- One bracket has to hold motor and bearings of a dummy's left arm in line. Datum: the shoulder shaft's axis, level with the guard's mounting face; x outward along the shaft, y rearward, z up.
- Two pillow blocks stand at x 23 and 85: feet at z -18, M6 bolts at y ±26.5.
- A 25 mm square bar lies below, top face at z -22, centred on y 48 and ending at x 85. M6 bolts at x 24 and 72.
- Gearmotor, on the outward side: its posts end at x 4; shaft parallel, at z -125; boss 22; three M6 screws on a 50.8 circle, one straight above the shaft.
- A guard on the inward side: two M4 screws at z -187, y ±18.
- Worst load: 28 N m from a knock on the arm.
- 600 a year, inside a shell.

The blocks need a level face and the motor an upright one, square to the shaft. One fold in 4 mm S355 gives both, with no weld to pull them out of line.

The shelf's 4 mm just fills the space from the blocks' feet at -18 to the bar at -22. It is 68 wide under the blocks and reaches back to y 60.5, over the full width of the bar. The two bar bolts, 48 apart, take a 28 N m knock as about 580 N each.

The motor plate hangs down to z -194, also 68 wide, so the motor sits under the shelf. A 22.5 hole centres its boss, and the guard's two holes are tapped M4.

The inside bend radius is 6. The blank is laser-cut, folded, tapped and zinc-plated.

The model, in CadQuery:

```python
"""Left drive bracket. About the shaft at the motor plate: a shelf for the two pillow blocks, and the motor plate that hangs from it."""

import math
import cadquery as cq

M6_HOLE = 6.6
FIGURE_Y = 150  # the figure's middle plane
TUBE = 25
PLATE_T, PLATE_BEND = 4, 6  # the sheet's thickness and inside bend radius
BAR_FRONT = FIGURE_Y + 35.5  # front face of the square bar
BAR_ENDS = (-126, 175)
CRANK = 35
CENTRES = 125
LEVER_EYE = 18
BLOCK_H = 18
BLOCK_BOLTS = 53
MOTOR_PCD = 50.8
MOTOR_BOSS = 22
MOTOR_SEAT = 34  # half the plate's width round a motor
GUARD_T = 2
GUARD_FOOT = 17
GUARD_SCREWS = 36
GUARD_REACH = CRANK + LEVER_EYE / 2 + 6
LEFT_PLATE = 90
LEFT_BLOCKS = (113, 175)
LEFT_BOLTS = (114, 162)

BAR_Y = BAR_FRONT + TUBE / 2
LEFT_MOTOR = cq.Plane(origin=(PLATE_T, 0, -CENTRES), xDir=(0, 0, 1), normal=(-1, 0, 0))
MOTOR_SCREWS = [(MOTOR_PCD / 2 * math.cos(a), MOTOR_PCD / 2 * math.sin(a)) for a in (math.radians(120 * k) for k in range(3))]
GUARD_SPOTS = [(-GUARD_REACH - GUARD_T - GUARD_FOOT + 7, k * GUARD_SCREWS / 2) for k in (-1, 1)]
PLATE_END = GUARD_REACH + GUARD_T + GUARD_FOOT  # below the motor's shaft


def motor_holes(place):
    return (
        cq.Workplane(place)
        .circle(MOTOR_BOSS / 2 + 0.25)  # the pilot for the gearbox's boss
        .pushPoints(MOTOR_SCREWS)
        .circle(M6_HOLE / 2)
        .pushPoints(GUARD_SPOTS)
        .circle(2)  # M4
        .extrude(6, both=True)
    )


start, wide, end = PLATE_T + PLATE_BEND, MOTOR_SEAT, LEFT_BLOCKS[1] - LEFT_PLATE + 10
back = BAR_FRONT + TUBE - FIGURE_Y
bottom = -CENTRES - PLATE_END

plate = (
    cq.Workplane("XZ")
    .moveTo(start + 1, -BLOCK_H)
    .lineTo(start, -BLOCK_H)
    .tangentArcPoint((0, -BLOCK_H - start), relative=False)
    .lineTo(0, bottom)
    .lineTo(PLATE_T, bottom)
    .lineTo(PLATE_T, -BLOCK_H - start)
    .tangentArcPoint((start, -BLOCK_H - PLATE_T), relative=False)
    .lineTo(start + 1, -BLOCK_H - PLATE_T)
    .close()
    .extrude(wide, both=True)
)

shelf = (
    cq.Workplane("XY", origin=(0, 0, -BLOCK_H))
    .polyline([(start, -wide), (end, -wide), (end, wide), (BAR_ENDS[1] - LEFT_PLATE, back), (start + 4, back), (start + 4, wide), (start, wide)])
    .close()
    .extrude(-PLATE_T)
    .edges("|Z")
    .filter(lambda e: e.Center().x > start + 0.1)
    .fillet(2.5)
    .faces(">Z")
    .workplane(origin=(0, 0, 0))
    .pushPoints(
        [(x - LEFT_PLATE, k * BLOCK_BOLTS / 2) for x in LEFT_BLOCKS for k in (-1, 1)]
        + [(x - LEFT_PLATE, BAR_Y - FIGURE_Y) for x in LEFT_BOLTS]
    )
    .hole(M6_HOLE)
)

result = plate.union(shelf).cut(motor_holes(LEFT_MOTOR))
```
